Children must not reach the cell of a toy quadcopter without a tool, and the screw must not get lost when an adult opens the bay. This part closes it.

Datum: middle of the craft, z up, nose -y, millimetres.
- Bay opening: 17.4 wide. The tail wall's inner face is at y = 16.4; the nose wall ends at z = -11.6, so the door may run over it to y = -17.5.
- Tail wall: a slot 6.4 wide, z = -11.5 to -12.9.
- Screw: thread 1.4, necked to 1.0 for 2 under the head, into a boss at (6, -15) that ends at z = -11.6.
- The cell rests on the door, pressed by sponge with about 2.5 N.
- A dock's plate touches the belly at z = -14, and its rib, 1.6 wide, enters 3.5 from the nose at x = 0.
- 100,000 a year.

One screw is enough if the other end hooks in. A tongue 6 mm wide reaches 1.2 mm beyond the door's tail edge into the wall's slot, and the screw holds the nose end.

The screw hole is 1.1 mm. The 1.4 mm thread cuts its way through once; after that the 1.0 mm neck turns freely, and the thread behind it keeps the screw from dropping out of the door.

The door is an ABS moulding, a flat plate 1.2 mm thick, which carries the sponge's 2.5 N easily. At 17 mm wide it has 0.2 mm of play each side. It runs over the nose wall, so it can slide back off its tongue before it drops out.

A notch 2.2 mm wide and 3.7 mm deep at the nose lets the dock's rib in with 0.3 mm to spare. Three low bars give the thumb a grip. They end at z = -13.2, so they stay 0.8 mm clear of the dock's plate.

The part in build123d (millimetres):

```python
"""Battery door."""

from build123d import *

HIGH = (Align.CENTER, Align.CENTER, Align.MAX)
WALL = 1
BAY_HALF_WIDTH = 9.8
BAY_HALF_LENGTH = 17.5
DOOR_Z, DOOR_WALL, DOOR_PLAY, TONGUE_WIDTH = -11.6, 1.2, 0.2, 6  # inner face of the door
DOOR_SCREW = (6, -15)
DOOR_HOLE_D = 1.1
KEY_WIDTH = 1.6
KEY_HEIGHT = 3.5
KEY_PLAY = 0.3

# Its tongue hooks into the tail wall of the bay, and one captive screw shuts it; it stays shut for charging
half, end = BAY_HALF_WIDTH - WALL - 0.1 - DOOR_PLAY, BAY_HALF_LENGTH - WALL - 0.1 - DOOR_PLAY
with BuildPart() as door:
    with BuildSketch(Plane.XY.offset(DOOR_Z)):
        with Locations((0, end)):
            RectangleRounded(2 * half, end + BAY_HALF_LENGTH - 0.1, 0.6, align=(Align.CENTER, Align.MAX))
            RectangleRounded(TONGUE_WIDTH, 2 * (BAY_HALF_LENGTH - 0.1 - end), 0.4)
        with Locations(DOOR_SCREW):
            Circle(DOOR_HOLE_D / 2, mode=Mode.SUBTRACT)
        with Locations((0, -BAY_HALF_LENGTH)):
            RectangleRounded(KEY_WIDTH + 2 * KEY_PLAY, 2 * (KEY_HEIGHT + KEY_PLAY), 0.3, mode=Mode.SUBTRACT)
    extrude(amount=-DOOR_WALL)
    with Locations((0, -BAY_HALF_LENGTH + 8, DOOR_Z - DOOR_WALL)):  # thumb grip
        with GridLocations(0, 2, 1, 3):
            Box(6, DOOR_WALL, 0.4, align=HIGH)

result = door.part
```
